The back of our robot's round skirt has an opening through which the battery comes out. I need its cover, flush with the skirt and in the same white.

The skirt is a vertical cylinder, R250 outside and 3 mm thick. The opening spans 60° of it and is 77.5 mm high, open at the top, where the skirt ends too. Behind each side edge stands a 3 mm aluminium jamb, 60 mm tall and centred in the height, which reaches 4.5° into the opening and can be tapped.

The cover also carries the window of an infrared receiver. That window is a moulded cup with round ends, 48 x 24 mm where it passes through, bonded from behind by its flange. Its centre must lie 47.5 mm above the opening's lower edge, in the middle.

A technician takes the cover off now and then with a hand tool; guests shouldn't be able to. 200 a year.

To sit flush, the cover has to be a piece of the same cylinder: R250 and 3 mm thick. I cut it flat from ABS with a laser, bend it hot over the form used for such shells, and paint it. No mould is needed for 200 a year.

It leaves a 0.5 mm gap at the bottom and at both sides, so it is 77 mm high. The top edge lies level with the skirt's.

Four M3 countersunk screws hold it, which keeps guests out and leaves nothing standing proud. They sit at 27.75° to either side, in the middle of what the jamb shows, and 40 mm apart in height, well within its 60. The countersinks are about 1.7 mm deep and leave 1.3 mm of sheet under the heads. These holes are drilled after bending, so that they line up with the jambs.

The window's hole is 49.2 x 24.6 mm, a little play for bonding it straight.

CAD program (FreeCAD, mm):

```python
"""Battery door."""

from math import cos, degrees, pi, sin, sqrt

import FreeCAD as App
import Part
from FreeCAD import Vector

BODY_R = 250
SKIN = 3                    # ABS sheet, bent hot over a form
LOWER_TOP = 187
HATCH_ARC, HATCH_GAP = 60, 0.5              # the opening's angle, and the gap at the door's foot and sides
JAMB_ARC = 9
DOOR_JAMB = (60, 40)
WINDOW_W = 48
WINDOW_H = 24
DOCK_WINDOW_Z = 157
DECK = 5
CLEAR = {3: 3.4, 4: 4.5, 5: 5.5, 6: 6.6, 8: 9}      # ISO 273, medium
SINK = 2.24                 # ISO 10642 head over thread
CASTOR_H = 100
BRIDGE_T = 5
BATTERY_Z = CASTOR_H + BRIDGE_T + DECK
DOOR_Z = BATTERY_Z - HATCH_GAP


def strip(outer, thickness, height, arc, middle=0):
    """Part of a ring round the z axis; its middle lies at the angle `middle`."""
    inner = outer - thickness
    profile = Part.Face(Part.makePolygon([
        Vector(inner, 0, 0), Vector(outer, 0, 0),
        Vector(outer, 0, height), Vector(inner, 0, height), Vector(inner, 0, 0)]))
    profile.rotate(Vector(0, 0, 0), Vector(0, 0, 1), middle - arc / 2)
    return profile.revolve(Vector(0, 0, 0), Vector(0, 0, 1), arc)


def radial(angle, radius, z):
    """A place on a shell, with z pointing outward."""
    turn = App.Placement(Vector(0, 0, 0), App.Rotation(Vector(0, 0, 1), angle))
    return turn * App.Placement(Vector(radius, 0, z), App.Rotation(Vector(0, 1, 0), 90))


def window_hole(z):
    """A slot through the shell; its walls point at the z axis, square to the bent sheet."""
    r = (WINDOW_H + 0.6) / 2
    straight = (WINDOW_W + 1.2) / 2 - r
    steps = 24

    def point(x, y, dz):
        return Vector(x, x * y / sqrt(BODY_R ** 2 - y ** 2), z + dz)

    def end(x, side):
        points = []
        for i in range(steps + 1):
            t = pi * (i / steps - 0.5)
            points.append(point(x, side * (straight + r * cos(t)), r * sin(t)))
        curve = Part.BSplineCurve()
        curve.interpolate(points)
        return curve.toShape()

    x1, x2 = BODY_R - 5, BODY_R + 1
    ends = {(x, side): end(x, side) for x in (x1, x2) for side in (1, -1)}
    faces = []
    for x in (x1, x2):
        top = Part.makeLine(point(x, straight, r), point(x, -straight, r))
        bottom = Part.makeLine(point(x, -straight, -r), point(x, straight, -r))
        faces.append(Part.Face(Part.Wire([ends[x, 1], top, ends[x, -1], bottom])))
    for side in (1, -1):
        faces.append(Part.makeRuledSurface(ends[x1, side], ends[x2, side]))
        faces.append(Part.Face(Part.makePolygon([
            point(x1, -straight, side * r), point(x1, straight, side * r),
            point(x2, straight, side * r), point(x2, -straight, side * r),
            point(x1, -straight, side * r)])))
    return Part.makeSolid(Part.makeShell(faces))


def hatch_seats(opening, spacing):
    return [radial(side * (HATCH_ARC / 2 - JAMB_ARC / 4), BODY_R, (opening + k * spacing) / 2) for side in (1, -1) for k in (1, -1)]


def countersunk_hole(radius, sink_radius, depth):
    """A 90 degree countersink with its head at z = 0, going down."""
    over = 1
    hole = Part.makeCylinder(radius, depth, Vector(0, 0, -depth))
    sink = Part.makeCone(radius, sink_radius + over, sink_radius - radius + over,
                         Vector(0, 0, radius - sink_radius))
    return hole.fuse(sink)


DOOR_H = LOWER_TOP - DOOR_Z
LEAF_ARC = HATCH_ARC - 2 * degrees(HATCH_GAP / BODY_R)
DOOR_SEATS = hatch_seats(DOOR_H, DOOR_JAMB[1])


def make_battery_door():
    """Carries the infrared receiver's window. z = 0 is the opening's lower edge, and x points out of the robot's back."""
    door = strip(BODY_R, SKIN, DOOR_H - HATCH_GAP, LEAF_ARC)
    door.translate(Vector(0, 0, HATCH_GAP))
    door = door.cut(window_hole(DOCK_WINDOW_Z - DOOR_Z))
    screw = countersunk_hole(CLEAR[3] / 2, 1.5 * SINK, 2 * SKIN)
    for seat in DOOR_SEATS:
        door = door.cut(screw.transformed(seat.toMatrix()))
    return door


result = make_battery_door()
Part.show(result)
```
